An undriven wheel of a tracked robot turns with a short axle that sticks out of the hull. Count from the hull wall's outer face, outward positive. Two sealed bearings of 25 mm bore lie at 0 to 12 and 24 to 36 mm, and a wheel hub of 25 mm bore, with an 8 mm keyway, at 48 to 77 mm; loose spacers fill the gaps. The wheel presses at 70 mm with 1,650 N when the robot drops off a kerb. Inward, the axle may use only the wall's own 6 mm, where there is a 36 mm hole. The wheel must come off from outside. Yearly need: 240.

Bending is greatest at the outer bearing, 40 mm from the load: 1,650 x 40 / 1,534 mm³ = 43 MPa. Tempered 42CrMo4 takes that easily, so the axle can stay at 25 mm over its whole length and be turned in one chucking.

With no shoulder, something else must hold it endwise. A circlip groove just inside the first bearing stops it moving outward. At the other end an M8 thread, 20 mm deep, takes a screw and washer that keep the hub on and undo from outside. The axle ends at 77.1 mm, 0.1 mm beyond the hub, so the washer tightens on the axle and does not squeeze the bearings.

The inner end stands 5 mm into the wall, which leaves metal behind the groove. The key seat is 25 mm long and 4 mm deep, within the hub's length and clear of the most bent section.

The model, in CadQuery:

```python
"""Idler axle."""

import cadquery as cq

PITCH = {3: 0.5, 4: 0.7, 5: 0.8, 6: 1, 8: 1.25, 10: 1.5, 12: 1.5, 16: 1.5}  # ISO metric coarse; M12 and M16 are the threads of glands, EN 60423
B6005 = (25, 47, 12)
LEAD = 0.5  # lead-in chamfer of seats and shaft ends
SHAFT_D = B6005[0]
SPACER_L = 12
LONG_KEY = (SHAFT_D, 8, 25, 4)
CLIP_ROOT, CLIP_GROOVE = 23.9, 1.3  # DIN 471
END_THREAD = (8, 20)
HUB_FROM, HUB_TO = 2 * B6005[2] + 2 * SPACER_L, 77  # from the hull's side


def tap(body, level, m, depth):
    """A blind thread, with its core hole three pitches deeper."""
    core = m - PITCH[m] if m != 8 else 6.8
    return body.faces(">Z").workplane(origin=(0, 0, level)).cboreHole(core, m, depth, depth + 3 * PITCH[m])


def key_seat(body, d, width, long, deep, z):
    """In a shaft along z, on its +x side (DIN 6885)."""
    seat = cq.Workplane("YZ", origin=(d / 2 - deep, 0, z)).slot2D(long, width, 90).extrude(d)
    return body.cut(seat)


def circlip_groove(body, d, root, width, z):
    """For DIN 471, from z upward."""
    ring = cq.Workplane("XY", origin=(0, 0, z)).circle(d).circle(root / 2).extrude(width)
    return body.cut(ring)


inner_end = -5
keys = [(HUB_FROM + HUB_TO) / 2]

shaft = (
    cq.Workplane("XY", origin=(0, 0, inner_end))
    .circle(SHAFT_D / 2)
    .extrude(HUB_TO + 0.1 - inner_end)
    .faces("<Z or >Z")
    .edges()
    .chamfer(LEAD)
)
shaft = circlip_groove(shaft, SHAFT_D, CLIP_ROOT, CLIP_GROOVE, -CLIP_GROOVE)
shaft = tap(shaft, HUB_TO + 0.1, *END_THREAD)
for z in keys:
    shaft = key_seat(shaft, *LONG_KEY, z)

result = shaft
```
